Two narrow belts of a carton conveyor are driven by one cross shaft. Measure everything from the conveyor's middle.

Two belt wheels, 14 mm wide with a 12 mm bore, are centred 90 mm to either side; a set screw in each wants a flat to bear on. Ball bearings, 8 × 16 × 5, sit in side plates that span 100 to 105 mm, and their inner faces are at 98.9. The bearings can't move outward, and the shaft should locate itself between them. On one side a toothed pulley with an 8 mm bore and a 3 mm keyway sits from 115 to 133 mm. A guard's inside lies at 138.5 mm there.

Wheels, bearings and pulley all go on from the ends. A gearmotor gives 1.2 N m at peak, at 150 rpm. Board dust, damp cloths. 400 a year.

Everything slides on from the ends, so the shaft steps down outward. The middle stays at 15 mm, the size of the bright bar, and needs no turning. Shoulders of 14 mm end 83 mm out and place the wheels, on seats of 11.98 mm. Each seat has a flat 0.5 mm deep and 8 long, so the set screw drives on it and its burr can't jam the wheel.

Shoulders of 10 mm end at 98.7, which leaves 0.2 mm to each bearing: the shaft is located, but can't clamp them. The journals are 8.006 mm, tight in the inner rings. Beyond 105 mm the shaft is 7.98, so the pulley slides on.

The drive end reaches 135 mm, 3.5 short of the guard, and has a closed seat for a 3 × 3 × 8 key. Over the 6.2 mm left there, 1.2 N m makes 26 MPa. 303 stainless turns well and stands the damp cloth.

CAD program (CadQuery, mm):

```python
"""Drive shaft."""

import cadquery as cq

UP = (0, 0, 1)
REAR = (1, 0, 0)
SIDES = (-1, 1)
LEAD = 0.5  # lead-in chamfer of fits
TIGHT = 0.02

KEYS = {8: (3, 1.2), 10: (3, 1.2), 14: (5, 2), 19: (6, 2.5), 20: (3, 1.2), 25: (3, 1.2), 30: (3, 1.2), 42: (3, 1.2)}  # DIN 6885 keys by shaft: width, height over the shaft; 8 takes 3, as on servo motors; shafts from 20 on are hollow, and take a smaller key than the standard's
KEY_L = 8
FLAT = 0.5  # depth of the flats under set screws
BEARING_FLANGES = {"688": (18, 1.1)}  # F688: across, thick. The flanges bear on the inner faces of the conveyor's side plates, and hold its shafts endways
PROFILE = 30
POST_X = 85
SIDE_X = POST_X + PROFILE / 2
SIDE_T = 5
WHEEL_W = 14
BAND_X = 90
SHAFT_STEP = 69
BEARING_X = SIDE_X - BEARING_FLANGES["688"][1]  # the inner faces of the shafts' bearings


def key_seat(d, z):
    """The cutter of a closed seat, P9 wide, which grips its key."""
    width, height = KEYS[d]
    floor = cq.Plane(origin=(d / 2 + height - width, 0, z), xDir=UP, normal=REAR)
    return cq.Workplane(floor).slot2D(KEY_L - TIGHT, width - TIGHT).extrude(d)


def conveyor_shaft_profile(tail):
    def half(end):
        return [(7.5, SHAFT_STEP), (7, SHAFT_STEP + LEAD), (7, BAND_X - WHEEL_W / 2), (5.99, BAND_X - WHEEL_W / 2), (5.99, SIDE_X - 3), (5, SIDE_X - 2), (5, BEARING_X - 0.2), (4.003, BEARING_X - 0.2), (4.003, SIDE_X + SIDE_T),
                (3.99, SIDE_X + SIDE_T + 0.2), (3.99, end - LEAD), (4 - LEAD, end), (0, end)]
    return [*[(r, -z) for r, z in half(SIDE_X + SIDE_T + 1)[::-1]], *half(SIDE_X + SIDE_T + tail)]


DRIVE_TAIL = 30
DRIVE_BELT_X = SIDE_X + SIDE_T + 10.5
WHEEL_R = 6
DRIVE_KEY = (8, DRIVE_BELT_X + 13)

wheel_flats = (
    cq.Workplane("YZ", origin=(WHEEL_R - FLAT, 0, 0))
    .pushPoints([(0, s * BAND_X) for s in SIDES])
    .rect(2 * WHEEL_R, 8)
    .extrude(FLAT + 1)
)

shaft = (
    cq.Workplane("XZ")
    .polyline(conveyor_shaft_profile(DRIVE_TAIL))
    .close()
    .revolve(360, (0, 0, 0), (0, 1, 0))
    .cut(wheel_flats)
    .cut(key_seat(*DRIVE_KEY))
)

result = shaft
```
